A toy's gear motor drives a slow platter through a round rubber belt. Design the small pulley on the motor's lower shaft end; 20,000 a year.

- Shaft, pointing down: 5.4 mm across with two flats 3.7 mm apart over its last 8 mm. Its end has a 1.7 mm screw hole, 9 mm deep.
- Belt: 1.5 mm thick. Its centre plane lies 2.25 mm below the shaft's end, and the height must come right without measuring.
- The platter's pulley carries the belt on a 34.9 mm centre-line diameter. The platter should turn at least five times slower than the shaft.
- Torque: about 4 mN·m, when the belt slips.
- A 2 x 12 mm tapping screw from below is available to hold it.
- Fitted by a child with a screwdriver.

Five to one needs a belt circle under 7 mm on this side. A groove cut round the 5.4 mm shaft can't be that small, so I put the groove beyond the shaft's end, where only the screw passes through. Its root is 4.8 mm across. The belt then runs on 6.3 mm, and 34.9 / 6.3 gives 5.5:1.

Above the groove sits a socket, 2 mm deep, with flats and 0.15 mm of play. The flats carry the torque; the screw only holds the pulley up, with 7.5 mm of its length in the shaft. The socket's floor rests on the shaft's end, which places the groove 2.25 mm below it.

The body is 8 mm across and 6.5 mm high. That leaves 1.2 mm of wall round the socket and 1.3 mm between the groove and the 2.2 mm screw hole. HDPE is tough enough for such thin walls. It is moulded, with two slides for the groove.

The model, in build123d:

```python
"""Drive pulley. Caps the TT output shaft's lower end: a socket takes the flats, and a screw holds it up. Z = 0 is the pulley's underside, 4.5 mm below the shaft's end"""

import math
from build123d import *

CLEAR = 2.2
LEAD_IN = 0.3
WHEEL_H = 4.5
SOCKET_DEPTH, SOCKET_BOSS_D, SOCKET_PLAY = 2, 8, 0.15
GROOVE_FLARE = 20
DRIVE_ROOT_D, BELT_CORD = 4.8, 1.5
SHAFT_D = 5.4
SHAFT_FLATS = 3.7
UP = (Align.CENTER, Align.CENTER, Align.MIN)


def polar(radius, degrees):
    return radius * math.cos(math.radians(degrees)), radius * math.sin(math.radians(degrees))


def flatted(diameter, across):
    """A circle with two flats, across Y."""
    with BuildSketch() as outline:
        Circle(diameter / 2)
        Rectangle(diameter + 1, across, mode=Mode.INTERSECT)
    return outline.sketch


def groove_section(root_d, outer_d, z):
    """A round-bottomed V groove for the belt, in the XZ plane."""
    r = BELT_CORD / 2 + 0.05
    centre = root_d / 2 + r
    dx, dz = polar(r, 90 + GROOVE_FLARE)
    mouth = outer_d / 2 + 0.2
    spread = dz + (mouth - centre - dx) * math.tan(math.radians(GROOVE_FLARE))
    with BuildSketch(Plane.XZ) as section:
        with BuildLine():
            ThreePointArc((centre + dx, z + dz), (root_d / 2, z), (centre + dx, z - dz))
            Polyline((centre + dx, z - dz), (mouth, z - spread), (mouth, z + spread), (centre + dx, z + dz))
        make_face()
    return section.sketch


def rims(part, diameter, *heights):
    """The circular edges of that diameter at those heights."""
    return [e for e in part.edges().filter_by(GeomType.CIRCLE) if abs(2 * e.radius - diameter) < 1e-3 and any(abs(e.arc_center.Z - z) < 1e-3 for z in heights)]


groove = groove_section(DRIVE_ROOT_D, SOCKET_BOSS_D, WHEEL_H / 2)
flats = Plane.XY.offset(WHEEL_H) * flatted(SHAFT_D + SOCKET_PLAY, SHAFT_FLATS + SOCKET_PLAY)
with BuildPart() as wheel:
    Cylinder(SOCKET_BOSS_D / 2, WHEEL_H + SOCKET_DEPTH, align=UP)
    revolve(groove, Axis.Z, mode=Mode.SUBTRACT)
    extrude(flats, SOCKET_DEPTH, mode=Mode.SUBTRACT)
    Hole(CLEAR / 2)
    chamfer(wheel.faces().sort_by(Axis.Z)[-1].inner_wires()[0].edges() + rims(wheel, CLEAR, 0), LEAD_IN)

result = wheel.part
```
